We need a sliding strip to go between an aluminium carriage and a hard-anodised way, four to a stage and 1,600 a year. The carriage is 50.8 mm long. Its seat and the way's flank are parallel, 0.93 mm apart, and that gap has to hold the strip, its fixing, the way's 0.025 mm of hard coat and the running play. Measured from the root of the carriage's 90 degree vee, the lower seat is 3.98 wide and the upper 5.09, and the two strips meet at the root. Way contact is possible from 1.35 to 3.6 mm out from the root. The strip sees 441 N square to its face in a knock and 270 N in use, at 10 mm/s, dry and without grease.

Dry running at 10 mm/s under light pressure suits filled PTFE, which needs no grease and starts without a jerk. It is sold as tape, slit to width and etched on one side so that epoxy holds. The only work left is to saw it to the carriage's 50.8 mm.

Thickness follows from the gap: 0.93 less 0.1 for glue and 0.03 for hard coat and play leaves 0.8. A width of 3.6 fits the narrower seat and covers the whole contact band, and one size serves all four places. On 2.25 mm of contact the area is about 114 mm², so 270 N gives 2.4 MPa and the knock 3.9 MPa. The strip is plain, with no holes or steps, because the glue alone holds it.

CAD program (build123d, mm):

```python
"""Bearing pad. x counts from the middle of its width, not from the vee's root; it runs on the face at z = 0, and the etched face at z = PAD_T is glued to the carriage."""

from build123d import *

CARRIAGE_L = 50.8
PAD_W, PAD_T = 3.6, 0.8

with BuildPart() as pad:
    with BuildSketch():
        Rectangle(PAD_W, CARRIAGE_L)
    extrude(amount=PAD_T)

result = pad.part
```
